The last motor of a robot's wrist stands out of its iron body under a cast aluminium cap. The wrist works inside presses, in drawing oil, and is hosed down. Design the seal between cap and body.

- Both joint faces are milled flat; outline 136 × 148 mm with corners of 30 mm
- Opening in the body: 108 × 120 mm, corners of 18 mm
- Opening in the cap: 101.5 × 131.5 mm, corners of 23 mm, on the same middle
- Four M5 screws at x ±61, y ±35 mm from the middle
- Joint gap when tightened: 1 mm
- IP67; the cap is taken off to reach the motor's plug
- The joint turns with the wrist, so the seal must stay put in any position while it is fitted
- 400 a year

The rim is only 14 mm wide and the screws run down its middle, so a groove for a cord would have to squeeze past them. A flat gasket uses the full width beside them.

It copies the rim, 136 × 148 mm outside and 108 × 120 inside. The 5.5 mm screw holes leave 4.25 mm of rubber on either side. Along the screws, the inner strip keeps out whatever follows the threads. At the two ends the cap's opening is longer than the body's, so only the outer 8 mm of the rubber is squeezed. No screw stands there, and the squeezed ring stays unbroken.

The sheet is 1.2 mm thick and closes to 1. NBR resists the drawing oil. Put over the four screws, the gasket can't slip, whichever way the wrist points.

A steel-rule die cuts it from sheet in one stroke, so a new one is cheap whenever the cap has been off.

The part in CadQuery (millimetres):

```python
"""Tilt cap gasket."""

import cadquery as cq

GASKET_SHEET = 1.2
CLEAR = {5: 5.5}
TILT_BOX = (136, 148)
TILT_ROOM = (108, 120)
TILT_CAP_SCREWS = (122, 70)

window = (
    cq.Workplane("XY")
    .box(*TILT_ROOM, GASKET_SHEET, centered=(True, True, False))
    .edges("|Z")
    .fillet(18)
)

gasket = (
    cq.Workplane("XY")
    .box(*TILT_BOX, GASKET_SHEET, centered=(True, True, False))
    .edges("|Z")
    .fillet(30)
    .cut(window)
)

screw_holes = (
    cq.Workplane("XY")
    .rarray(*TILT_CAP_SCREWS, 2, 2)
    .circle(CLEAR[5] / 2)
    .extrude(GASKET_SHEET)
)

result = gasket.cut(screw_holes)
```
